An underwater drone needs permanent ballast low in its keel, to keep it upright when other weights come off for fresh water. It should weigh at least 3.5 N in sea water.

It hangs under the shell's floor, in a space 10.5 mm deep. Measured from the centre of the drone's rear foot, with y aft, the space runs from y −72 to 19.6 and 43.6 to each side, with 7 mm corners. Removable weights fill everything ahead of that. The foot itself passes through, 20.8 mm across at its widest. So do two bosses, 11.6 across, at x ±31, y −7. A 12 mm drain hole in the shell's floor, at x 0, y −65, must stay open.

Two M4 x 12 screws come down through the 3 mm floor, with 1 mm washers, at x ±31, y −30. The space floods, and nobody will look inside for years. We build 300 drones a year.

Years in still sea water rule out plain steel. Lead would be smaller, but it is soft for threads and unpleasant to handle; there is room enough for stainless 316. In still sea water even 316 corrodes in crevices, here against the floor and in the threads, so the keel must be flushed with fresh water through its drain after each day's diving.

A flat plate uses the space best. Stock of 9.53 mm leaves 1 mm below it. I cut it by laser to 86 by 77 mm with 8 mm corners, which clears the side walls by 0.6 mm. Its front edge, at y −58, stops 1 mm behind the drain. A 21.6 mm hole passes the foot and two of 12.4 mm pass the bosses, each with 0.4 mm to spare all round.

What remains is about 57 cm³. In sea water that weighs 0.057 × (7.98 − 1.025) × 9.81 = 3.9 N, over the 3.5 N asked.

The two M4 holes are tapped right through the plate, so no nuts are needed under the drone, and each screw engages 8 mm. Deburring keeps the edges from scoring the plastic.

The model, in FreeCAD:

```python
"""Keel weight. x across, y aft from the drone's nose: the rear foot's centre is at (0, 322). z up from the plate's underside."""

import FreeCAD as App
import Part
from FreeCAD import Vector

SIDES = (1, -1)
FEET = [(88, 110), (-88, 110), (0, 322)]
KEEL_Y = 257
KEEL_SIZE = (94, 176)
KEEL_SCREWS = (62, 116)
KEEL_INSET = 4
BALLAST_T, BALLAST_FRONT, BALLAST_SCREW = 9.53, 264, (31, 292)  # the keel weight is bolted from inside and stays on


def pair(at):
    return [(hand * at[0], *at[1:]) for hand in SIDES]


def oblong(at, size):
    return [(at[0] + u * size[0] / 2, at[1] + v * size[1] / 2) for u, v in ((-1, -1), (1, -1), (1, 1), (-1, 1))]


KEEL_SPOTS = oblong((0, KEEL_Y), KEEL_SCREWS)


def weight_plate(front, back, holes):
    """A plate in the keel, with holes as place and diameter."""
    width = KEEL_SIZE[0] - 2 * KEEL_INSET
    plate = Part.makeBox(width, back - front, BALLAST_T, Vector(-width / 2, front, 0))
    corners = [e for e in plate.Edges if e.BoundBox.ZLength > BALLAST_T / 2]
    plate = plate.makeFillet(8, corners)
    return plate.cut([Part.makeCylinder(d / 2, BALLAST_T + 2, Vector(*at, -1)) for at, d in holes])


holes = [*((at, 12.4) for at in KEEL_SPOTS[2:]), (FEET[2], 21.6)]
holes += [(at, 4) for at in pair(BALLAST_SCREW)]  # M4, tapped right through

weight = weight_plate(BALLAST_FRONT, KEEL_Y + KEEL_SIZE[1] / 2 - KEEL_INSET, holes)

result = weight
Part.show(result)
```
